We build 120 a year of a small sliding carriage that carries one wheel's swivel under a pallet car, and this piece joins the swivel to the carriage's two side bars. The bars are 45 mm square and 220 long, with 170 mm clear between them, and each slides on a 30 mm round rod through its centre; the swivel housing comes from below, centred between the bars, with a round flange of 165 mm, a body of 90 mm that passes up through, and four M16 threads on a 135 mm circle at 45 degrees to the bars. The wheel pushes straight up with 7.5 kN, and the bolts are tightened from above.

This is a bridge between two bars with a large hole in it, so bending beside the hole sets the thickness. Each bar takes 3.75 kN, but it can turn on its rod, so the lever runs from the bolts to the rod's axis, 59.8 mm: 224 N m. Beside the 90.5 mm hole, 89.5 mm of plate remain. At 15 thick that is 3,360 mm³, and 67 MPa, under a fifth of the 355 at which S355 yields.

It is laser-cut from S355 and welded between the bars, so its width is their clear distance, 170. A length of 180 lets the whole 165 mm flange bear on the underside, with 7.5 to spare at each end, and stays inside the bars' length for the welds. The flange's edge passes only 2.5 mm from each bar, and a fillet there would hold it off the plate: weld the top all along, but the underside only over the last 40 mm at each end.

The central hole clears the housing's body by half a millimetre across and so locates it, and the bolts clamp it through 17.5 mm holes. An M16 head ends more than 20 mm from a bar, so a socket fits.

The part in build123d (millimetres):

```python
"""Carriage plate."""

import math
from build123d import *

FORK_T = 15
SWIVEL_D = 90
SWIVEL_FLANGE_D = 165
SWIVEL_PCD = 135
CARRIAGE_W = 170
CLEAR = {3: 3.4, 4: 4.5, 5: 5.5, 6: 6.6, 8: 9, 10: 11, 12: 13.5, 16: 17.5}
LEAD = 0.5


def circle_of(pcd, count, start=45):
    return [(pcd / 2 * math.cos(math.radians(start + 360 * k / count)), pcd / 2 * math.sin(math.radians(start + 360 * k / count))) for k in range(count)]


def rounds(d, centres, mode=Mode.SUBTRACT):
    with Locations(*centres):
        Circle(d / 2, mode=mode)


with BuildPart() as plate:
    with BuildSketch():
        Rectangle(SWIVEL_FLANGE_D + FORK_T, CARRIAGE_W)
        rounds(SWIVEL_D + LEAD, [(0, 0)])
        rounds(CLEAR[16], circle_of(SWIVEL_PCD, 4))
    extrude(amount=FORK_T)

result = plate.part
```
